A motor unit must come off its switch without unsoldering, so three panel-mount plugs need a fixed home behind its gears.

Datum: the left of two M5 screws; x to the right, z up.

- The screws are 52 mm apart, level, in the rear face of a bearing plate. That plate ends 9 mm below them.
- Snap-in housings need cut-outs, width × height, of 5.8 × 10, 13.3 × 7.3 and 4.3 × 7.3 mm in sheet of about 1.5 mm, with free space on both sides.
- A bundle of thin leads, 3.6 mm across, arrives from the right at screw height and has to be tied down at x = 70 mm.
- Room: x from −12 to 88 mm, z from 14 to −40 mm.
- Plugging pushes with up to 50 N.
- Insulated leads touch the edges.

Quantity: 500 a year.

The housings need space on both sides, so their cut-outs must lie below the bearing plate's edge. I put all three in a row 23 mm below the screws, at x = 12, 32 and 51 mm. Their unlike sizes keep the plugs from being swapped.

The plate is flat, 73 × 44 mm, from 1.5 mm galvanised sheet, which is what the housings snap into. It goes under the two screws that are there already, through 5.5 mm holes, and needs no fixings of its own. Plugging with 50 N, 14 mm below the edge that supports it, bends it with about 62 MPa at the narrowest plug, where some 30 mm of its width carries the load. Such sheet yields at 140 MPa or more.

At screw height a tongue runs out to the right. Its neck is 6 mm wide and 10 mm long, centred on x = 70 mm, and takes the cable tie; a 12 mm wide head keeps the tie from slipping off. Laser cutting makes the whole outline in one step. Tumbling then rounds the edges for the leads.

The part in OpenSCAD (millimetres):

```openscad
// Plug plate. Under the two lower pillar screws. The plugs' housings snap into it, and the bundle of thin leads is tied to its tongue.
// The brief's datum, the left screw, lies at x = -38, z = -55 here; the face on the bearing plate is y = 147.

$fn = 96;

SHEET = 1.5;
SEAM_Y = 97;
GEAR_PLATE_T = 10;
PILLAR_L = 30;
PILLAR_HOLE = 5.5;
MOTOR_Y = SEAM_Y + GEAR_PLATE_T;
BEARING_PLATE_Y = MOTOR_Y + PILLAR_L;
PILLARS = [[-38, 5], [-38, -55], [14, -55]];
LEAD_SLOT = [-8, -78];
PLUG_PLATE_Y = BEARING_PLATE_Y + GEAR_PLATE_T;
PLUG_PLATE_XS = [-46, 27];
PLUG_PLATE_ZS = [-90, -46];
PLUG_PLATE_TIE = [32, -55];
// x and cut-out of each housing in the plug plate
INNER_PLUGS = [
    [-26, 5.8, 10],   // motor
    [-6, 13.3, 7.3],  // positions
    [13, 4.3, 7.3],   // lock
];
eps = 0.01;

// Extrudes an (x, z) profile along y over span.
module pad_y(span) {
    translate([0, span[1], 0])
        rotate([90, 0, 0])
            linear_extrude(span[1] - span[0])
                children();
}

module plate() {
    offset(r = 4) offset(delta = -4)
        translate([PLUG_PLATE_XS[0], PLUG_PLATE_ZS[0]])
            square([PLUG_PLATE_XS[1] - PLUG_PLATE_XS[0], PLUG_PLATE_ZS[1] - PLUG_PLATE_ZS[0]]);
}

// A neck for the cable tie, with a wider head that keeps the tie on.
module tongue() {
    right = PLUG_PLATE_XS[1];
    tie = PLUG_PLATE_TIE[0];
    z = PLUG_PLATE_TIE[1];

    translate([right - 1, z - 3])
        square([tie + 5 - right + 2, 6]);
    hull()
        for (side = [-1, 1]) {
            translate([tie + 5 + 1, z + side * (6 - 1)]) circle(r = 1);
            translate([tie + 10 - 2, z + side * (6 - 2)]) circle(r = 2);
        }
}

difference() {
    pad_y([PLUG_PLATE_Y, PLUG_PLATE_Y + SHEET])
        // rounds the inner corners of the neck
        offset(r = -1) offset(delta = 1) {
            plate();
            tongue();
        }

    pad_y([PLUG_PLATE_Y - eps, PLUG_PLATE_Y + SHEET + eps]) {
        for (i = [1, 2])
            translate(PILLARS[i]) circle(d = PILLAR_HOLE);
        for (plug = INNER_PLUGS)
            translate([plug[0], LEAD_SLOT[1]])
                square([plug[1], plug[2]], center = true);
    }
}
```
